- Job: joins an upright plate, which carries a robot's wheels, to the side of a long frame tube at a right angle.
- Datum: the corner between plate and tube side, at the joint's mid-height.
- The plate has two M6 threads, 16 mm out from the tube's side and 8 mm above and below mid-height.
- The tube is aluminium with a 1.5 mm wall. Its flat side is 40 mm high, and its inside can't be reached.
- Worst load, if the robot jams on its row: 128 N m that tips the plate along the tube, and 840 N along the tube.
- The joint stands outdoors and sees vibration.
- 1,800 a year, alike for left and right.

The tipping moment settles the length. With only one pair of 4 mm rivets, 16 mm apart, 128 N m would put 8,000 N on each, about 640 MPa in shear. So the leg on the tube is 100 mm long and takes a second pair 68 mm further on. All four rivets then lie 35 mm from their common centre: 128,000 / (4 x 35) = 914 N each, plus about 210 N from the direct pull.

The leg on the plate is 30 mm, with two 6.6 mm clearance holes at the given threads. Both legs are 8 mm thick, because the screws pull on the short leg 8 mm from its root. That leg is the weak spot. A jam pulls one screw with about 128,000 / 23 = 5.6 kN, and only that screw's half of the leg, 15 mm wide, resists it. In a leg 5 mm thick, that would be 5,600 x 11 / 62.5 = 990 MPa. The clamped tip would halve that at best, and 490 MPa is still far past the alloy's yield of about 270 MPa, so such a leg would stay bent after a jam. The 8 mm leg sees 5,600 x 8 / 160 = 280 MPa with a free tip, and the clamped tip brings it well below yield. It takes M6 x 16 cap screws, and rivets for a grip of 9.5 mm. The screws' heads end 6 mm from the axes of the nearer rivets, so these are set with a long, slim nosepiece.

It is a 30 mm slice of unequal 6061 angle, sawn and drilled in a jig. The holes are symmetrical about mid-height, so one part turned over serves both sides. The 4.2 mm rivet holes suit blind rivets, set from outside the closed tube.

The part in FreeCAD (millimetres):

```python
"""Long cleat."""

import FreeCAD as App
import Part
from FreeCAD import Vector

CLEAT_LEG = 30
CLEAT_T = 8  # at 5, a jam would leave the short leg bent
CLEAT_L = 30
CLEAT_SCREW, CLEAT_RIVET, CLEAT_ROWS = 16, 20, (-8, 8)
LONG_LEG, LONG_RIVETS = 100, (CLEAT_RIVET, 88)  # two pairs of rivets pass the wheels' moment into the tube
CLEAR = {3: 3.4, 4: 4.5, 5: 5.5, 6: 6.6}  # ISO 273 medium
RIVET_HOLE = 4.2
leg = LONG_LEG
rivets = LONG_RIVETS
screws = CLEAT_ROWS

corner = Vector(0, 0, -CLEAT_L / 2)
cleat = Part.makeBox(leg, CLEAT_T, CLEAT_L, corner)
cleat = cleat.fuse(Part.makeBox(CLEAT_T, CLEAT_LEG, CLEAT_L, corner)).removeSplitter()

holes = [
    Part.makeCylinder(CLEAR[6] / 2, CLEAT_T + 2, Vector(-1, CLEAT_SCREW, z), Vector(1, 0, 0))
    for z in screws
]
holes += [
    Part.makeCylinder(RIVET_HOLE / 2, CLEAT_T + 2, Vector(x, -1, z), Vector(0, 1, 0))
    for x in rivets for z in CLEAT_ROWS
]
cleat = cleat.cut(holes)

result = cleat
Part.show(result)
```
